This hub passes a robot joint's torque, 335 N m at peak, from gear to link, with up to 350 N m of tilting moment. Datum: the face where the gear's ring seats, z toward the link.

- Gear ring: Ø110, with a Ø107.47 spigot 1.5 high. Twelve M5 screws on Ø100 reach 6 mm past the datum. The fixed room round it is Ø111.4.
- Fixed ring: from z = 7, outside Ø90.
- Link bearing: 70 × 100 × 13 at z = 9.5 to 22.5. The link clamps its inner ring.
- Rotor bearing: Ø32, z = 0.5 to 7.5, with a 1 mm spring washer behind.
- Link: Ø51.97 pilot reaching back to z = 20; sixteen M5 screws on Ø61 reaching back to z = 11; a 4 mm dowel midway between two of them.
- Axis: a bonded Ø9.5 tube, and a Ø13 bush 2 mm deep at its link end.

400 a year.

Everything on this part must run true to one axis, so it is turned. 7075 is chosen for the threads, which carry the whole joint torque in short engagements.

A 6.5 mm plate takes the gear ring. A thin rim reaches 1.3 mm over the ring's spigot and centres it. Twelve M5 screws at about 9 kN hold 12 × 9 × 0.15 × 50 = 810 N m by friction.

A Ø80 collar stops the link bearing's inner ring. The bearing's seat ends 0.1 mm short of the ring, so the link clamps the ring and not the hub.

The rotor bearing's pocket is 8.5 mm deep, for bearing and spring. Between it and the link's recess stand 11 mm of metal, of which 9 mm bond the tube and 2 mm take the bush.

The link's M5 threads have 2 mm of wall to the pilot inside and to the bearing seat outside. That is the thinnest place round the circle, apart from about 1.5 mm beside the dowel.

The model, in build123d:

```python
"""Large output hub. Carries the circular spline, the crossed roller bearing's inner ring, the rotor's front bearing and the cable tube.

z runs toward the link, as in the brief, but the brief's datum, the face where the gear's ring seats, lies here at z = 42.5.
"""

import math
from build123d import *

class Sizes:
    """A named set of sizes."""

    def __init__(self, **sizes):
        vars(self).update(sizes)


GAP = 0.5  # between faces that turn on each other
GEAR_PLAY = 0.01
MOUNT_PLAY = 0.1
BOND = 0.02
LEAD_IN = 0.5
PITCH = {2.5: 0.45, 3: 0.5, 4: 0.7, 5: 0.8, 6: 1, 10: 1.5}  # cap screws are of class 12.9, countersunk ones of 10.9
CORD, CORD_GROOVE = 1.5, 1.2  # O-ring section, and the depth of its groove
CRUSH_CENTRE = 0.6
BAND_SEAT = 1.2
BOSS_RECESS = 1.5  # centres the flexspline
SPLINE_PILOT = 1.5  # centres the circular spline
NIP = 0.1  # a hub's seat is so much shorter than the crossed roller bearing's inner ring, which the link's screws clamp
LOCK = 5
NOSE_SHOULDER = 2.5  # behind the crossed roller bearing
OUTPUT_PILOT = 2.5
CAN_RELIEF = 0.4  # a motor can is so much thinner behind its pilot
REAR_BEARING = (17, 26, 5)  # 6803
TUBE_BEARING = (9.525, 15.875, 4)  # R1038
BUSH = Sizes(throat=7.6, d=13, length=3, seat=2, flare=2.4)  # keeps the bus off each end of the cable tube
PRELOAD = 1  # fitted height of the rotor's wave washer
BRAKE = Sizes(seat=20, flats=17.5, bore=23, pilot=30, plate=1.5, disc=2, lift=0.1, room=2, rim=7, lead_hole=4.5)
CARRIER = 4
CARRIER_SPIGOT = 1.5
READ_GAP = 1.3  # disc to board; its reader takes up 0.9
MOTOR_HUB = Sizes(d=21, nose=19.5, bore=13.4, length=9.7, bearing=3.2)
OUTPUT_HUB = Sizes(d=21, length=8.5, sleeve=11.5, screw=(3, 5), screw_z=4, screw_angle=55)
BOARD = Sizes(bore=13, thick=2, posts=47, post_angles=(-30, 30, 150, 210), boss=7, bridge=19.3)
LARGE_DRIVE = Sizes(name="Large drive board", d=92, motor_notch=(140, 35, 14), brake_notch=(180, 32, 6), ties=[(26.5, 25), (34.5, 25)], clip_in=None, clip_out=(150, 290),
                    bus_in=(34, -4), bus_out=(9, -27), motor=(5, 33.5), brake=(-33, -20), motor_plug="MR60", fuse=None)


def joint_size(**sizes):
    """The catalogue sizes of a joint's parts, and the stations along its axis that follow from them."""
    s = Sizes(**sizes)
    s.ratio = s.gear[1] + 1  # flexspline held, circular spline turning
    s.hub_z = s.gear_length - BOSS_RECESS
    s.spline_z = s.hub_z - s.spline_w
    s.race_z = s.hub_z + s.plate + GAP + NOSE_SHOULDER
    s.face_z = s.race_z + s.race[2]
    s.floor_z = s.face_z - OUTPUT_PILOT - GAP
    s.heel_z, s.nose_z = s.race_z - NOSE_SHOULDER, s.face_z + LOCK
    s.link_z = s.nose_z + GAP
    s.front_z = s.hub_z + GAP
    s.tip_z = s.front_z + s.front_bearing[2]
    s.stator_z = -s.bulkhead - 1 - s.winding
    s.stack_z = s.stator_z - s.stack
    s.spool_z = s.stack_z - 3.5
    s.brake_z = s.stack_z - s.winding - BRAKE.room
    s.carrier_z = s.brake_z - s.brake.length
    s.boss_z = s.carrier_z + s.brake.nest
    s.rear_z = s.boss_z - REAR_BEARING[2]
    s.end_z = s.carrier_z - CARRIER_SPIGOT
    s.back_z = s.carrier_z - CARRIER
    s.board_z = s.rear_z - MOTOR_HUB.length - READ_GAP
    s.disc_z = s.board_z - BOARD.thick - READ_GAP
    s.tube_z = s.disc_z - OUTPUT_HUB.length + BUSH.seat
    s.tube_length = s.floor_z - BUSH.seat - s.tube_z
    s.room, s.thread, s.lock_thread = s.spline_d + 1.4, s.spline_d + 3, s.race[1] + 2
    s.spigot, s.ring_d, s.tail = s.d - 2 * s.skirt_wall, s.d - 2 * BAND_SEAT, s.can - CAN_RELIEF
    s.ring_angles = [(k + 0.5) * 360 / s.ring[0] for k in range(s.ring[0])]
    s.nose_groove, s.skirt_seal = s.thread + 0.5 - 2 * CORD_GROOVE, s.spigot - 2 * CRUSH_CENTRE - CORD
    return s


LARGE = joint_size(  # J1 and J2
    name="Large", d=118, waist=(0.5, 50.5), seat=8, skirt=17.5, skirt_wall=5.5, play=MOUNT_PLAY, ring=(12, 5, 12),
    gear=(32, 120), spline_d=110, spline_w=14, pitch_d=81.3, gear_length=44, well=(84, 6), boss=(26, 52, 7), cup_bolts=(12, 41, 6, 16), spline_bolts=(12, 100, 5, 20),
    motor_d=85, stack=23, winding=5.5, gap_d=63, rotor_bore=51, leads_at=39.8, lead_pitch=3.2, can=96, bulkhead=11,
    shaft=25, flats=22, shaft_seal=(25, 32, 4), front_bearing=(20, 32, 7), race=(70, 100, 13), static_kn=27.7, collar=80, seal_d=90, plate=6.5,
    output=(16, 61, 5, 25), pilot=52, web=8, drive=LARGE_DRIVE, clock=15, brake=Sizes(d=76, length=17, nest=8.5, torque=3.2),
    gear_torque=(281, 459), motor_torque=2.4, amps=26, rpm=4600, rated=200, peak=335,
    grams=Sizes(spline=445, cup=178, plug=267, stack=291, winding=174, rotor=191, race=350, brake=370, lining=30))
DOWEL = 4  # clocks each link on its joint
FLIP = Rot(180, 0, 0)


def polar(radius, angle, z=0):
    return Vector(radius * math.cos(math.radians(angle)), radius * math.sin(math.radians(angle)), z)


def outline(*corners):
    """Half the section of a turned shape. A corner is (diameter, z); a third number is its chamfer or, if negative, its radius."""
    with BuildSketch(Plane.XZ) as section:
        with BuildLine():
            Polyline([(d / 2, z) for d, z, *_ in corners], close=True)
        make_face()
        for d, z, edge in (c for c in corners if len(c) == 3):
            corner = section.vertices().sort_by_distance((d / 2, z))[0]
            if edge > 0:
                chamfer(corner, edge)
            else:
                fillet(corner, -edge)
    return section.sketch


def turned(*corners):
    with BuildPart() as shape:
        revolve(outline(*corners), Axis.Z)
    return shape.part


def at_angles(angles, d, z, up=True):
    return [Pos(polar(d / 2, angle, z)) * (Pos() if up else FLIP) for angle in angles]


def circle_of(count, d, z, start=None, up=True):
    """Places on a bolt circle, half a step off x unless a start is given."""
    start = 180 / count if start is None else start
    return at_angles([start + k * 360 / count for k in range(count)], d, z, up)


def holes(places, d, depth, thread=0, pitch=0, sink=0, reamed=False, point=140):
    """A pattern of holes, each going down from its place. With a thread depth, d is the thread's size; sink is a countersink's diameter."""
    pitch = pitch or (PITCH[d] if thread else 0)
    return Sizes(places=places, d=d, drill=round(d - pitch, 2), depth=depth, thread=thread, pitch=pitch, sink=sink, reamed=reamed, point=point)


def drill(patterns):
    """Cuts patterns of holes from the piece that is being built."""
    for h in patterns:
        mouth = [(h.sink + 0.4, 0.2), (h.d, (h.d - h.sink) / 2)] if h.sink else [(h.d, 0.2)]
        tapped = [(h.d, -h.thread), (h.drill, -h.thread)] if 0 < h.thread < h.depth else []
        end = h.drill if tapped else h.d
        cutter = turned((0, 0.2), *mouth, *tapped, (end, -h.depth), (0, -h.depth - round(end / 2 / math.tan(math.radians(h.point / 2)), 3)))
        add([place * cutter for place in h.places], mode=Mode.SUBTRACT)


def output_screws(s, z, up=True):
    return circle_of(*s.output[:2], z, up=up)


def output_dowel(s, z, up=True):
    return circle_of(1, s.output[1], z, up=up)


def hub_holes(s):
    size, length = s.output[2:]
    thread = length - LOCK - GAP - s.web + 2 * PITCH[size]
    return [holes(circle_of(*s.spline_bolts[:2], s.hub_z + s.plate), s.spline_bolts[2], s.plate + 2, thread=s.plate + 2),
            holes(output_screws(s, s.face_z), size, thread + 2.5, thread=thread), holes(output_dowel(s, s.face_z), DOWEL - 0.02, 8, reamed=True)]


s = LARGE

lip, plate, face, tube = s.hub_z - SPLINE_PILOT + 0.2, s.hub_z + s.plate, s.face_z - NIP, TUBE_BEARING[0] + BOND
bore, seat = s.front_bearing[1] + GEAR_PLAY, s.race[0] - GEAR_PLAY
with BuildPart() as hub:
    revolve(outline((tube, s.tip_z + PRELOAD), (bore, s.tip_z + PRELOAD), (bore, s.hub_z, LEAD_IN), (s.spline_d - 2.5, s.hub_z), (s.spline_d - 2.5, lip, 0.3),
                    (s.spline_d, lip), (s.spline_d, plate, LEAD_IN), (s.collar, plate), (s.collar, s.race_z), (seat, s.race_z), (seat, face, LEAD_IN),
                    (s.pilot, face, LEAD_IN), (s.pilot, s.floor_z), (BUSH.d, s.floor_z, 0.3), (BUSH.d, s.floor_z - BUSH.seat), (tube, s.floor_z - BUSH.seat)), Axis.Z)
    drill(hub_holes(s))

result = hub.part
```
